Inside a mixing drum, a bearing hub 82.55 mm across stands in the middle of a thin sheet floor, with its open top 154 mm above the floor's inner face. The floor is flat out to a radius of 178.4 mm, where it begins to bend upward by 15 degrees, with an inside radius of 18.1 mm. A 6 mm hole in the floor, 100 mm from the middle, vents and drains the room round the hub. A full batch at a slant bends the hub with 1,000 Nm, and the direction reverses at every half turn of the drum. What is wanted is a part that braces the hub's top against the floor and keeps wet concrete out of the bearings, without pockets where the mix can set.

A closed cone does both jobs. Held at the floor alone, the hub would rock and flex the sheet at every turn. Held 154 mm higher as well, it meets 1,000 Nm with a couple of about 6.5 kN.

The lower edge lands at a radius of 181 mm, right in the floor's bend. The sheet is stiff there; further in, the flat floor would flex and work the weld. The edge stands 0.2 mm above the level of the flat floor, but the bend has risen 0.19 mm there, so the edge just meets the sheet. The hub, still loose in the floor's hole at fitting, slides to suit.

The crown is flat out to 42 mm radius, just beyond the hub's rim at 41.3 mm, and has no hole, so it seals the top once welded. An 8 mm radius leads into a straight slope of 49 degrees, which sheds the mix.

The cone is spun from 1.9 mm mild steel, which forms and welds well, and is powder coated after welding.

CAD program (CadQuery, mm):

```python
"""Hub cone. Z points up from the crown's underside, which lies on the hub's top.

FLOOR (the floor's underside) and HUB_Z (the hub's lower end) are heights
from the axis on which the mixer's drum tilts.
"""

import math

import cadquery as cq

SKIN = 1.9
FLOOR = -343
FLOOR_R = 181
HUB_Z = -351
HUB_H = 164
CROWN_R = 46
CONE_LIFT = 0.2
CROWN_FILLET = 8

# The hub cone's underside, from the middle of the crown that closes the hub.
rim_z = FLOOR + SKIN + CONE_LIFT - HUB_Z - HUB_H
slope = math.atan2(-rim_z, FLOOR_R - CROWN_R)
tangent = CROWN_FILLET * math.tan(slope / 2)
arc_r = CROWN_R + tangent * math.cos(slope)
arc_z = -tangent * math.sin(slope)

# The skin's thickness, square to the cone
skin_r = SKIN * math.sin(slope)
skin_z = SKIN * math.cos(slope)

result = (
    cq.Workplane("XZ")
    .moveTo(0, SKIN)
    .lineTo(CROWN_R - tangent, SKIN)
    .tangentArcPoint((arc_r + skin_r, arc_z + skin_z), relative=False)
    .lineTo(FLOOR_R + skin_r, rim_z + skin_z)
    .lineTo(FLOOR_R, rim_z)
    .lineTo(arc_r, arc_z)
    .tangentArcPoint((CROWN_R - tangent, 0), relative=False)
    .lineTo(0, 0)
    .close()
    .revolve(360, (0, 0, 0), (0, 1, 0))
)
```
